When our drones travel by van, the folded propeller blades rattle and knock against the arms. Please design something that an instructor pushes onto each arm by hand to keep its two blades still. It comes off again before flight.

The arm is a round carbon tube of 35 mm. Where the holder sits, the blades run along the arm, one on each side, with their middles about 26 mm out from the tube's centre plane. Each is 37 mm wide there and about 3 mm thick. Because of its pitch it takes up the height from 58 to 67 mm above the tube's axis. The rotor turns freely, so the pair can shift a few millimetres sideways.

It must not scratch blades or tube. 12,000 a year, treated as a consumable.

Nothing here carries load, and scratching is ruled out, so the whole holder is one piece of foam pressed in a mould. It is 20 mm thick along the arm.

The tube's hole is 34 mm, which squeezes the 35 mm tube slightly. Below it the foam opens in a throat about 28 mm wide at its narrowest. The legs spread as it is pushed down and close again under the tube.

Each blade lies in a slot 42 mm wide and 12 high, centred 26 mm out and 61 mm up. That takes the blade's width and its pitched height, and the free rotor settles between the two slots. A 3 mm slit runs from each slot to the outside. The thin blade is pressed in through it sideways, and the foam closes behind it.

CAD program (build123d, mm):

```python
"""Blade holder. Foam that is pushed over an arm and keeps its folded blades; y is up in use."""

from build123d import *

CUT = Mode.SUBTRACT
DRAFT = 0.6
CARBON_D = 35
HOLDER_T = 20
HOLDER_W = 112
HOLDER_TOP = 78
HOLDER_FOOT = -30
HOLDER_SLOT = (26, 61)

half, throat = HOLDER_W / 2, 15
with BuildPart() as holder:
    with BuildSketch() as shape:
        Polygon((-34, HOLDER_FOOT), (34, HOLDER_FOOT), (half, 16), (half, HOLDER_TOP), (0, HOLDER_TOP - 5), (-half, HOLDER_TOP), (-half, 16), align=None)
        fillet(shape.vertices(), 4)
        Circle(CARBON_D / 2 - 0.5, mode=CUT)
        Polygon((-throat - 4, HOLDER_FOOT), (throat + 4, HOLDER_FOOT), (throat - 3, 0), (3 - throat, 0), align=None, mode=CUT)
        for side in (1, -1):
            with Locations((side * HOLDER_SLOT[0], HOLDER_SLOT[1])):
                SlotOverall(42, 12, mode=CUT)
            with Locations((side * half, HOLDER_SLOT[1])):
                Rectangle(24, 3, mode=CUT)  # the blade is pressed in through this slit
    extrude(amount=HOLDER_T, taper=DRAFT)

result = holder.part
```
